An encoder at the back of a servo motor needs a cover against hosing (IP65). Datum: the motor's rear face z = 0, z to the rear, y up, angles from x towards y.

- Gasket on that face, 1 mm thick, to be squeezed to 0.8 mm and kept there
- M3 threads in the face at radius 40.3, at 121° and every 90°
- Sunk M4 heads in 7.5 mm holes at radius 41, at 58° and every 90°; no water may pass from them into the cover
- Keep clear of a 70 mm cylinder up to z = 2.5 (a lip on the motor) and a 66 mm one up to z = 28 (encoder and wires)
- A 5.5 mm cable leaves upwards at z = 6.55. It passes a rubber ring 8.5 mm across and 3 mm thick, pressed by a 20 x 11.5 mm clamp with two 2.2 mm tapping screws 14 mm apart
- Stay within an 80 mm square whose corners clear 10 mm bolt heads on a 90 mm circle; up to 50 mm long and, at the cable, 60 mm from the axis
- About 95 °C at the face; 10,000 a year

Glass-filled nylon, injection moulded, stands the heat and gives wells, tubes and cable seat in one shot. Walls are 2.2 mm, with 1° of draft over the 34.6 mm length.

Nylon under a screw creeps, and the gasket would lose its squeeze. The four screw seats therefore take pressed-in steel sleeves 4 mm long. The plastic below the seat is 3.2 mm thick, so the sleeves stop the cover 0.8 mm off the face. Deep wells let short screws reach those seats.

Four tubes stand over the M4 heads. Their rims press the gasket shut round each one, so water at the heads stays outside the encoder's room.

For the cable, a pad rises 2.7 mm on top. The ring's seat is 2.5 mm deep, so the clamp squeezes the 3 mm ring by 0.5 mm. Ribs under the pad give the tapping screws 5.6 mm of depth. A slide in the mould forms the pad's holes.

The part in CadQuery (millimetres):

```python
"""Encoder cover. Its mouth is z = 0."""

from math import radians, tan
import cadquery as cq

FRAME, NOTCH, NOTCH_R, LOBE_R = 80, 26.7, 39.8, 3  # the notches pass the 10 mm heads of the M6 mounting bolts
HALF = FRAME / 2
TIE_R, TIE_ANGLE = 41, 58  # the M4 screws stand like a pinwheel, one in a lobe of each face
COVER_R, COVER_ANGLE = 40.3, 121  # cover screws, in the other four lobes
MOULD_DRAFT = 1
ROOT_R = 0.6
TAPPING_PILOT = 1.8
GASKET_GAP = 0.8
LIMITER_D = 4.5
LIMITER_L = 4
LIMITER_FIT = 0.05
SCREW_SEAT = LIMITER_L - GASKET_GAP
COVER_L = 34.6
COVER_WALL = 2.2
COVER_EDGE = 1
COVER_WELL = 6.4
COVER_BOSS = 10
COVER_TUBE = 7
PAD_W, PAD_L, PAD_H, PAD_SLOPE = 20, 11.5, 2.7, 2.5
CLAMP_SCREW_X = 7
SIGNAL_HOLE = 6
BUSH_D = 8.5
BUSH_SEAT = 2.5
PAD_RIB = (4, 1.7)
PAD_PILOT = 5.6


def lean(height, angle):
    return height * tan(radians(angle))


def around(solid, r, angle):
    """Four of the solid on a circle of radius r, the first at angle."""
    return cq.Workplane("XY").polarArray(r, angle, 360, 4).eachpoint(lambda loc: solid.moved(loc))


def corners(part, above):
    """The edges higher than z = above at which two faces meet at an angle."""
    faces = [(face, face.Edges()) for face in part.Faces()]
    found = []
    for edge in part.Edges():
        middle = edge.positionAt(0.5)
        if middle.z <= above:
            continue
        pair = [face.normalAt(middle) for face, edges in faces if any(edge.isSame(e) for e in edges)]
        if len(pair) == 2 and pair[0].getAngle(pair[1]) > radians(20):
            found.append(edge)
    return found


def frame_outline(inset=0.0):
    """The notched square, drawn in by inset."""
    half, notch, arc = HALF - inset, NOTCH - inset, NOTCH_R - inset
    return (
        cq.Sketch()
        .circle(arc)
        .rect(2 * half, 2 * notch)
        .rect(2 * notch, 2 * half)
        .clean()
        .reset()
        .vertices()
        .filter(lambda v: v.Center().Length > arc + 1)
        .fillet(LOBE_R - inset)
        .reset()
        .vertices()
        .filter(lambda v: abs(v.Center().Length - arc) < 1e-4)
        .fillet(LOBE_R)
        .reset()
    )


def cover_room():
    """The cover's hollow, round its four screw wells and four tubes that press the gasket shut round the motor's sunk M4 heads"""
    deep = COVER_L - COVER_WALL
    boss = cq.Solid.makeCone(COVER_BOSS / 2, COVER_BOSS / 2 + lean(deep, 0.6), deep)
    tube = cq.Solid.makeCone(COVER_TUBE / 2, COVER_TUBE / 2 - lean(deep, MOULD_DRAFT), deep)
    # ribs under the pad give the clamp's screws their depth
    rib_outline = (
        cq.Sketch()
        .rect(PAD_RIB[0] + 2 * lean(deep, 0.6), 2 * (PAD_RIB[1] + lean(deep, 0.6)))
        .vertices()
        .fillet(1)
        .reset()
    )
    rib = (
        cq.Workplane("XY", origin=(CLAMP_SCREW_X, HALF - COVER_WALL, deep))
        .placeSketch(rib_outline)
        .extrude(-deep, taper=0.6)
    )
    room = (
        cq.Workplane("XY")
        .placeSketch(frame_outline(COVER_WALL))
        .extrude(deep, taper=MOULD_DRAFT)
        .cut(around(boss, COVER_R, COVER_ANGLE))
        .cut(around(boss, TIE_R, TIE_ANGLE))
        .union(around(tube, TIE_R, TIE_ANGLE))
        .cut(rib)
        .cut(rib.mirror("YZ"))
    )
    return cq.Workplane("XY").newObject(
        [solid.fillet(ROOT_R, corners(solid, 1)) for solid in room.solids().vals()]
    )


top = HALF + PAD_H
pad = (
    cq.Workplane("YZ")
    .polyline([(HALF - 1, 0), (top, 0), (top, PAD_L), (HALF - 1, PAD_L + PAD_SLOPE * (PAD_H + 1) / PAD_H)])
    .close()
    .extrude(PAD_W, both=True)
    .intersect(
        cq.Workplane("XZ")
        .polyline([
            (-PAD_W / 2, 0),
            (PAD_W / 2, 0),
            (PAD_W / 2 - lean(PAD_W, MOULD_DRAFT), PAD_W),
            (lean(PAD_W, MOULD_DRAFT) - PAD_W / 2, PAD_W),
        ])
        .close()
        .extrude(FRAME, both=True)
    )
)

limiter_hole = cq.Solid.makeCylinder((LIMITER_D - LIMITER_FIT) / 2, SCREW_SEAT)
well = cq.Solid.makeCone(
    COVER_WELL / 2, COVER_WELL / 2 + lean(COVER_L, 0.55), COVER_L - SCREW_SEAT, pnt=cq.Vector(0, 0, SCREW_SEAT)
)
pad_face = cq.Workplane(cq.Plane(origin=(0, top, PAD_L / 2), xDir=(1, 0, 0), normal=(0, 1, 0)))

cover = (
    cq.Workplane("XY")
    .placeSketch(frame_outline())
    .extrude(COVER_L, taper=MOULD_DRAFT)
    .faces(">Z")
    .edges()
    .fillet(COVER_EDGE)
    .union(pad)
    .cut(cover_room())
    .cut(around(limiter_hole, COVER_R, COVER_ANGLE))
    .cut(around(well, COVER_R, COVER_ANGLE))
    .copyWorkplane(pad_face)
    .pushPoints([(0, 0)])
    .cboreHole(SIGNAL_HOLE, BUSH_D, BUSH_SEAT, depth=PAD_H + COVER_WALL + 1)
    .pushPoints([(-CLAMP_SCREW_X, 0), (CLAMP_SCREW_X, 0)])
    .hole(TAPPING_PILOT, PAD_PILOT)
)

result = cover
```
